- Road wheel for a 130 g battery toy rover. All four are the same, so 200,000 a year.
- Datum: the wheel's inner edge, the side facing the body.
- Axle: 2 mm steel with 0.3 mm pointed ends. It enters from the inner side and must stop 12 mm from the datum, with no end exposed. The driven axle has ten fine grooves over the last 4 mm at each end; the other axle is plain.
- On the rear axle a loose spacer, 4.7 mm across, bears on the hub. That face must be 1 mm from the datum.
- The axle runs 18.5 mm above the floor.
- Width: up to 20 mm.
- A child fits it by hand, without glue or tools.
- Torque: the two driven wheels skid at about 10 N mm together. A hand on the roof can put 10 N on one wheel.
- Smooth indoor floors; it should look like a rover's wheel.

At this volume a mould pays, and PP is cheap and gives enough for a press fit. The wheel is one hollow piece, 37 mm across and 14.5 mm wide.

The fit has to suit a child's hand and still drive. The bore guides the axle at 2.1 mm, then narrows to 1.9 mm for only 2 mm of grip. I estimate 50 to 90 N to press it home, and 20 N mm of hold after the plastic relaxes, against about 5 N mm needed per driven wheel. Both need testing, and a driven wheel that a hand presses down can slip on its axle. The bore is blind, with 2.5 mm of cap over the axle's end.

The mould parts at the inner edge of a 3 mm band with 80 fine ribs, which is the largest diameter and carries the wheel. Twenty lugs on one side of it and ten low blocks on the other taper away from that line, so both halves release.

A core forms the hollow back, leaving the face 1.2 to 2.5 mm thick. Six spokes, small holes and a ring groove give the look.

CAD program (CadQuery, mm):

```python
"""Wheel. One hollow moulding, axis z, inner edge at z = 0."""

import math

import cadquery as cq

WHEEL_R = 18.5
WHEEL_WIDTH = 14.5
BAND_FROM, BAND_TO, BAND_R, RIBS = 5, 8, 18.15, 80  # ribbed band; the mould parts at its inner edge
LUGS, LUG_GAP, LUG_R, LUG_TOP, CARCASS_R = 20, 2.7, 18.1, 13.7, 17.1
BLOCKS, BLOCK_GAP, BLOCK_FLOOR_R = 10, 5.6, 17.75
SIDEWALL_Z, RIM_R = 13.2, 12.75
SPOKES, SPOKE_WIDTH, WINDOW_INNER_R, WINDOW_OUTER_R = 6, 2.2, 5.2, 10.9
STUD_HOLE, STUD_CIRCLE_R = 1.3, 3.7
CAP_GROOVE = (1.5, 2.1, 0.3)  # inner radius, outer radius, depth
HOLLOW_R, HOLLOW_TOP = 16.2, 12
HUB_R, HUB_START = 2.5, 1
AXLE_POINT = 0.3
TIGHT_BORE, GUIDE_BORE, LEAD_IN = 1.9, 2.1, 0.3
HUB_GRIP = 2  # the tight length of a hub: a hand presses it home with 50 to 90 N
DRAFT = 1


def corner(x, y):
    return cq.selectors.NearestToPointSelector((x, y, 0))


def turned(sketch):
    return cq.Workplane("XZ").placeSketch(sketch).revolve(360, (0, 0), (0, 1))


# Tread: lugs round the outer shoulder, low blocks on the inner side
tread = (
    cq.Sketch()
    .polygon([(0, 0), (LUG_R - 0.1, 0), (LUG_R, BAND_FROM), (LUG_R, BAND_TO), (LUG_R - 0.15, LUG_TOP),
              (RIM_R + 1.7, LUG_TOP), (RIM_R + 1.2, SIDEWALL_Z - 1), (0, SIDEWALL_Z - 1), (0, 0)])
    .vertices(corner(LUG_R - 0.15, LUG_TOP))
    .fillet(1.8)
)
lug_gaps = (
    cq.Workplane("XY", origin=(0, 0, BAND_TO))
    .polarArray(RIM_R + 4, 0, 360, LUGS)
    .rect(8, LUG_GAP)
    .extrude(WHEEL_WIDTH - BAND_TO, taper=-DRAFT)
)
# The block gaps are widest at the inner edge and narrow to BLOCK_GAP at the band
block_gaps = (
    cq.Workplane("XY")
    .polarArray(WHEEL_R - 0.5, 0, 360, BLOCKS)
    .rect(3, BLOCK_GAP + 2 * BAND_FROM * math.tan(math.radians(DRAFT)))
    .extrude(BAND_FROM, taper=DRAFT)
)
wheel = turned(tread).cut(lug_gaps).cut(block_gaps)

# Carcass, band and rim
carcass = (
    cq.Sketch()
    .polygon([(0, 0), (BLOCK_FLOOR_R - 0.1, 0), (BLOCK_FLOOR_R, BAND_FROM), (BAND_R, BAND_FROM), (BAND_R, BAND_TO),
              (CARCASS_R, BAND_TO), (CARCASS_R - 0.1, SIDEWALL_Z), (RIM_R + 0.2, SIDEWALL_Z), (RIM_R, WHEEL_WIDTH),
              (0, WHEEL_WIDTH), (0, 0)])
    .vertices(corner(CARCASS_R - 0.1, SIDEWALL_Z))
    .fillet(2.6)
)
rib = cq.Wire.makePolygon(
    [cq.Vector(-0.5, -0.55), cq.Vector(0, -0.25), cq.Vector(0, 0.25), cq.Vector(-0.5, 0.55)], close=True
)
ribs = (
    cq.Workplane("XY", origin=(0, 0, BAND_FROM))
    .polarArray(WHEEL_R, 0, 360, RIBS)
    .eachpoint(lambda loc: rib.moved(loc), True)
    .extrude(BAND_TO - BAND_FROM)
)
wheel = wheel.union(turned(carcass)).union(ribs)

# Hollow back, round the hub
hollow = (
    cq.Sketch()
    .polygon([(0, 0), (HOLLOW_R, 0), (HOLLOW_R - 0.6, HOLLOW_TOP), (HUB_R + 0.2, HOLLOW_TOP), (HUB_R, HUB_START),
              (0, HUB_START), (0, 0)])
    .vertices(corner(HOLLOW_R - 0.6, HOLLOW_TOP))
    .fillet(1.8)
    .reset()
    .vertices(corner(HUB_R + 0.2, HOLLOW_TOP))
    .fillet(0.6)
)
r, guide, seat = TIGHT_BORE / 2, GUIDE_BORE / 2, HOLLOW_TOP - AXLE_POINT - HUB_GRIP
bore = (
    cq.Workplane("XZ")
    .polyline([(0, HUB_START), (guide + LEAD_IN, HUB_START), (guide + 0.04, HUB_START + LEAD_IN),
               (guide, seat - LEAD_IN), (r, seat), (r, HOLLOW_TOP), (0, HOLLOW_TOP)])
    .close()
    .revolve(360, (0, 0), (0, 1))
)
wheel = wheel.cut(turned(hollow)).cut(bore)

# Face: windows between the spokes, stud holes, and the groove round the hub cap
face = cq.Workplane("XY", origin=(0, 0, WHEEL_WIDTH))
spoke_plane = cq.Workplane("XY", origin=(0, 0, HOLLOW_TOP)).transformed(rotate=(0, 0, 180 / SPOKES))
spokes = (
    spoke_plane
    .polarArray((WINDOW_INNER_R + WINDOW_OUTER_R) / 2, 0, 360, SPOKES)
    .rect(WINDOW_OUTER_R - WINDOW_INNER_R + 2, SPOKE_WIDTH)
    .extrude(WHEEL_WIDTH - HOLLOW_TOP)
)
windows = (
    cq.Workplane(spoke_plane.plane)
    .circle(WINDOW_OUTER_R)
    .circle(WINDOW_INNER_R)
    .extrude(WHEEL_WIDTH - HOLLOW_TOP)
    .cut(spokes)
    .edges("|Z")
    .fillet(0.7)
)
studs = (
    cq.Workplane(face.plane)
    .polarArray(STUD_CIRCLE_R, 0, 360, SPOKES)
    .circle(STUD_HOLE / 2)
    .extrude(-1.2)
)
groove = cq.Workplane(face.plane).circle(CAP_GROOVE[1]).circle(CAP_GROOVE[0]).extrude(-CAP_GROOVE[2])

result = wheel.cut(windows).cut(studs).cut(groove)
```
